A small robot arm stands on a sheet steel deck that is too thin to carry it. This part lies under the deck and passes the load to two steel rails, each 30 mm wide and 170 mm apart, whose tops are 15 mm below the sheet. From the robot's axis as datum, four M6 screws come down on Ø110 at 45° and reach 14.5 mm below the sheet's underside; four more on Ø160, at 0° and 90°, reach 12.5 mm. The rails have 7.5 mm holes at x = ±70, y = ±85 mm. The arm tips its foot with up to 160 N m. The deck must lie flat. 150 are needed a year.

The gap sets the thickness: 15 mm. I use 6061 tooling plate, which is sold flat, so neither large face needs milling. It is cut to 184 × 200 mm, enough to cover both rails and all twelve holes.

The eight M6 threads go right through. When the arm tips straight over one foot screw, the opposite one pulls with 160 / 0.11 = 1.5 kN, and 14.5 mm of thread in aluminium holds that easily. Bending is slight: 940 N × 46 mm over the drilled 184 × 15 mm section makes about 7 MPa.

The bolts into the rails sit in Ø11 counterbores 7 mm deep. Their 6 mm heads end 1 mm under the surface, so the sheet lies flat, and 8 mm of plate stays under them.

The part in FreeCAD (millimetres):

```python
"""Mounting plate."""

import math

import FreeCAD as App
import Part
from FreeCAD import Vector

CLEAR = {3: 3.4, 4: 4.5, 5: 5.5, 6: 6.6, 8: 9}
FOOT_CIRCLE = 110
DISC_CIRCLE = 160
PLATE_W, PLATE_L, PLATE_T, PLATE_SCREWS = 184, 200, 15, (70, 85)


def around(diameter, angles, z=0):
    """Places on a bolt circle."""
    return [
        Vector(diameter / 2 * math.cos(math.radians(a)), diameter / 2 * math.sin(math.radians(a)), z)
        for a in angles
    ]


def evenly(count, first=0):
    return [first + 360 * k / count for k in range(count)]


def grid(x, y):
    return sorted({(i * x / 2, j * y / 2) for i in (-1, 1) for j in (-1, 1)})


FOOT_SCREWS = evenly(4, 45)
DISC_SCREWS = evenly(4)
PLATE_BORE_D, PLATE_BORE_DEPTH = 11, 7

plate = Part.makeBox(PLATE_W, PLATE_L, PLATE_T, Vector(-PLATE_W / 2, -PLATE_L / 2, 0))
for place in around(FOOT_CIRCLE, FOOT_SCREWS, -1) + around(DISC_CIRCLE, DISC_SCREWS, -1):
    plate = plate.cut(Part.makeCylinder(6 / 2, PLATE_T + 2, place))
for x, y in grid(2 * PLATE_SCREWS[0], 2 * PLATE_SCREWS[1]):
    plate = plate.cut(Part.makeCylinder(CLEAR[6] / 2, PLATE_T + 2, Vector(x, y, -1)))
    plate = plate.cut(
        Part.makeCylinder(PLATE_BORE_D / 2, PLATE_BORE_DEPTH + 1, Vector(x, y, PLATE_T - PLATE_BORE_DEPTH))
    )

result = plate
Part.show(result)
```
